Beside the user's hand, a dumbbell's housing has an opening through which its lock is fitted. This part closes it and backs the lock's spring. It is in plain view. 120,000 a year.

Datum: shaft axis, y up; z into the housing from its flat face.

- Opening: about 12 wide, from 24.5 to 41.5 below the axis.
- Flat face available: radius 19.5 to 43.3.
- Bosses for 3 mm thread-forming screws with 5.5 mm countersunk heads, at x ±16, y −29.4.
- Spring: 6.5 outside, 5.5 inside, axis 35 below the shaft, its end at z 1.5. It pushes with 2.0 to 2.6 N and must stay centred.
- Hands brush against the part, so no sharp edges or proud screw heads.

With under 3 N behind it, the cover is chosen for looks and cost: ABS, injection moulded in colour. It is a curved plate 3 mm thick, between radii of 23.5 and 43 mm and 46° to each side of straight down. That covers the opening and both screws and stays on the flat face. Half its thickness is sunk in the housing, which puts the back at z 1.5 for the spring. The outer edge is rounded by 0.6 mm for the hand, and the screw heads sit in countersinks.

A peg 3 mm long and 5 mm across centres the spring with 0.25 mm around it. It is made of two crossed ribs 1.8 mm thick, because a solid peg would draw a sink mark into the visible face. The gate sits on the peg's tip, where its mark is hidden inside the coil.

The part in FreeCAD (millimetres):

```python
"""Lock cover."""

from math import asin, cos, degrees, radians, sin, sqrt, tan

import FreeCAD as App
import Part
from FreeCAD import Vector

DRAFT = 1
SCREW_HOLE = 3.4
HOUSING_HEAD_D = 5.5  # thread-forming screws for plastics
ARC_IN, ARC_OUT, SCREW_R, SUNK = 23.5, 43, 33.5, 1.5
COVER_ARC = 46
COVER_SCREW = 28.5
LOCK_R = 35
SPRING_PEG_W, SPRING_PEG_T, SPRING_PEG_H = 5, 1.8, 3  # on the lock cover's back
CORNER = 3


def polar(r, angle):
    return r * cos(radians(angle)), r * sin(radians(angle))


COVER_SCREWS = [polar(SCREW_R, 270 + s * COVER_SCREW) for s in (-1, 1)]


def arc_plate(z, inset=0):
    """The curved outline of the lock cover, a piece of a ring with rounded corners."""
    end = 270 + COVER_ARC
    ux, uy = polar(1, end)

    def corner(arc_r, centre_r):
        """Where a corner's rounding meets the arc and the straight end, and its middle."""
        angle = end - degrees(asin(CORNER / centre_r))
        centre = Vector(*polar(centre_r, angle), z)
        on_arc = Vector(*polar(arc_r, angle), z)
        along = sqrt(centre_r**2 - CORNER**2)
        on_end = Vector(along * ux + inset * uy, along * uy - inset * ux, z)
        outward = (on_arc + on_end) * 0.5 - centre
        outward.normalize()
        middle = centre + outward * (CORNER - inset)
        return on_arc, middle, on_end

    def mirrored(point):
        return Vector(-point.x, point.y, point.z)

    in_arc, in_mid, in_end = corner(ARC_IN + inset, ARC_IN + CORNER)
    out_arc, out_mid, out_end = corner(ARC_OUT - inset, ARC_OUT - CORNER)
    curves = [
        Part.LineSegment(in_end, out_end),
        Part.Arc(out_end, out_mid, out_arc),
        Part.Arc(out_arc, Vector(0, -(ARC_OUT - inset), z), mirrored(out_arc)),
        Part.Arc(mirrored(out_arc), mirrored(out_mid), mirrored(out_end)),
        Part.LineSegment(mirrored(out_end), mirrored(in_end)),
        Part.Arc(mirrored(in_end), mirrored(in_mid), mirrored(in_arc)),
        Part.Arc(mirrored(in_arc), Vector(0, -(ARC_IN + inset), z), in_arc),
        Part.Arc(in_arc, in_mid, in_end),
    ]
    return Part.Wire([curve.toShape() for curve in curves])


def rib(z, inset=0):
    """The outline of one rib of the spring peg."""
    x = (SPRING_PEG_W - SPRING_PEG_T) / 2
    r = SPRING_PEG_T / 2 - inset
    a = Vector(-x, -LOCK_R - r, z)
    b = Vector(x, -LOCK_R - r, z)
    c = Vector(x, -LOCK_R + r, z)
    d = Vector(-x, -LOCK_R + r, z)
    curves = [
        Part.LineSegment(a, b),
        Part.Arc(b, Vector(x + r, -LOCK_R, z), c),
        Part.LineSegment(c, d),
        Part.Arc(d, Vector(-x - r, -LOCK_R, z), a),
    ]
    return Part.Wire([curve.toShape() for curve in curves])


def countersink(x, y):
    """Room for a screw in the lock cover."""
    base = Vector(x, y, -SUNK)
    head = Part.makeCone(
        HOUSING_HEAD_D / 2, SCREW_HOLE / 2, (HOUSING_HEAD_D - SCREW_HOLE) / 2, base
    )
    return head.fuse(Part.makeCylinder(SCREW_HOLE / 2, 2 * SUNK, base))


plate_inset = 2 * SUNK * tan(radians(DRAFT))
plate = Part.makeLoft([arc_plate(SUNK), arc_plate(-SUNK, plate_inset)], True, True)
bottom = min(plate.Faces, key=lambda face: face.CenterOfMass.z)
part = plate.makeFillet(0.6, bottom.Edges)

# centres the lock spring: two crossed ribs, thin enough to leave no sink in the face
peg_inset = SPRING_PEG_H * tan(radians(DRAFT))
peg = Part.makeLoft([rib(SUNK), rib(SUNK + SPRING_PEG_H, peg_inset)], True, True)
for angle in (0, 90):
    part = part.fuse(peg.rotated(Vector(0, -LOCK_R, 0), Vector(0, 0, 1), angle))

for x, y in COVER_SCREWS:
    part = part.cut(countersink(x, y))

result = part.removeSplitter()
Part.show(result)
```
